Background: the two ribbon spools of a label printer are held back or driven through friction, so that the ribbon stays taut while its rolls change size.

Requirements for the friction ring:
- It sits between a flat metal face, at least 32 mm across, and the flat end of an aluminium spool. A spring presses the two together with 24 N. The ring is glued to the metal face, and the spool slips on it.
- Slip torque of 0.07 to 0.11 N m, smooth, without grabbing at low speed.
- The 8 mm shaft passes through it. The spool's bush and its chamfer take up the middle of the end face, to 11 mm across.
- The spool's face has sensing holes that begin 35 mm across; the ring must not rub over them.
- Face to face, about 3 mm.
- It runs dry, near paper and ribbon, so no oil or grit.
- 200 a year.

Felt suits a slow, dry slip: it starts smoothly and sheds no grit on the ribbon. A rubber ring would grip too hard and jerk.

The torque fixes the diameters. With 16 mm inside and 32 mm outside, the mean friction radius is 12.4 mm. At a friction of about 0.3 the ring slips at 0.3 x 24 x 0.0124 = 0.09 N m, in the middle of the band. Friction of felt varies, so this is to be tested on the first batch.

The bore stays clear of the bush and its chamfer, and the outside ends 1.5 mm short of the sensing holes. For this the ring must be glued on within 1 mm of the shaft's centre: loose, it could slide 4 mm sideways on the 8 mm shaft and rub over the holes. The spring spreads over 603 mm², so the pressure is only 24/603 = 0.04 MPa, low enough for felt to keep its thickness.

It is a plain ring of 3 mm sheet, cut by laser. At 200 a year a punch would save little, and a changed diameter costs only a new file.

The model, in build123d:

```python
"""Ribbon brake."""

from build123d import *

FELT_T = 3
SHAFT_HEAD = 16
SPOOL_FELT = 32


def half_section(points):
    """Half of a turned piece's section: (diameter, z), or (diameter, z, chamfer)."""
    line = []
    for k, point in enumerate(points):
        here = Vector(point[0] / 2, 0, point[1])
        ways = [(Vector(points[j % len(points)][0] / 2, 0, points[j % len(points)][1]) - here).normalized() for j in (k - 1, k + 1)]
        line += [here + way * point[2] for way in ways] if len(point) > 2 else [here]
    return Face(Wire.make_polygon(line))


def turn(points):
    revolve(half_section(points), Axis.Z)


bore = SHAFT_HEAD
outside = SPOOL_FELT
length = FELT_T

with BuildPart() as tube:
    turn([(bore, 0), (outside, 0), (outside, length), (bore, length)])

result = tube.part
```
